- Spacer that centres a 400 W servomotor on the strain-wave reducer of a robot's forearm roll.
- Datum: the reducer's rear face, 92 mm in diameter, with a 32 mm centring boss 3 mm high.
- Eight M4 screws on 83 mm hold the reducer to its housing through its 7 mm flange; their length is free.
- Motor: 60 mm square, spigot 50 mm and 3 mm high, four M5 on 70 mm.
- The wave generator sits on the motor's shaft. Its hub ends 3.5 mm behind the datum and bears on the shaft's shoulder, which is 12.5 mm from the motor's face.
- Motor, reducer and spacer must come out of the housing as one unit.
- Motor torque about 1.5 N m at the reducer's peak. Dry, under a cover. 400 a year.

The hub and the shaft's shoulder fix the distance: 3.5 + 12.5 = 16 mm between reducer and motor. The part is a plain ring of that thickness, 92 mm across like the reducer.

It is turned from 6061-T6 bar. The torque is small, the part rides on the arm, and turning cuts the 32 mm bore and the 50 mm spigot recess true to each other. The recess is 4 mm deep, so the 3 mm spigot doesn't bottom.

Eight 4.5 mm holes let the reducer's screws clamp the ring as well. They lie between the motor's corners, and their heads clear its flats by almost 5 mm. So the whole drive can be unscrewed with the motor in place.

The four M5 threads are 11 mm deep and stay blind in the 16 mm.

CAD program (OpenSCAD, mm):

```openscad
// R motor base. z runs from the reducer's output face toward the motor: the datum lies at z = 23, and the motor's face at z = 39.

$fn = 192;

LEAD_IN = 0.5;
PITCH_5 = 0.8;
CLEAR_4 = 4.5;
POINT = 140;  // drill point
eps = 0.01;

// 400 W
SERVO_SPIGOT = 50;
SERVO_PCD = 70;
SERVO_BOLT = 5;

WAVE_FLANGE = 92;
WAVE_END = 23;
WAVE_PCD = 83;
WAVE_BOLTS = 8;
WAVE_BOSS = 32;

C = LEAD_IN;
R_MOTOR_Z = WAVE_END + 16;
SPIGOT_DEPTH = 4;


module ring(pcd, count, start = 0) {
    for (k = [0 : count - 1])
        rotate([0, 0, start + 360 * k / count])
            translate([pcd / 2, 0, 0])
                children();
}

function drill_tip(d) = d / 2 / tan(POINT / 2);

module drill(d, depth) {
    rotate_extrude()
        polygon([
            [0, eps], [d / 2, eps],
            [d / 2, -depth], [0, -depth - drill_tip(d)]
        ]);
}

module tap(d, pitch, depth) {
    core = d - pitch;
    deep = depth + 3 * pitch;
    rotate_extrude()
        polygon([
            [0, eps], [d / 2, eps],
            [d / 2, -depth], [core / 2, -depth],
            [core / 2, -deep], [0, -deep - drill_tip(core)]
        ]);
}

// Half a section about the z axis
module section() {
    bore = WAVE_BOSS / 2;
    rim = WAVE_FLANGE / 2;
    spigot = SERVO_SPIGOT / 2;
    polygon([
        [bore, WAVE_END + C], [bore + C, WAVE_END],
        [rim - C, WAVE_END], [rim, WAVE_END + C],
        [rim, R_MOTOR_Z - C], [rim - C, R_MOTOR_Z],
        [spigot + C, R_MOTOR_Z], [spigot, R_MOTOR_Z - C],
        [spigot, R_MOTOR_Z - SPIGOT_DEPTH],
        [bore, R_MOTOR_Z - SPIGOT_DEPTH]
    ]);
}

difference() {
    rotate_extrude() section();

    translate([0, 0, R_MOTOR_Z]) {
        // reducer screws
        ring(WAVE_PCD, WAVE_BOLTS, 180 / WAVE_BOLTS) drill(CLEAR_4, 17);

        // motor screws
        ring(SERVO_PCD, 4, 45) tap(SERVO_BOLT, PITCH_5, 11);
    }
}
```
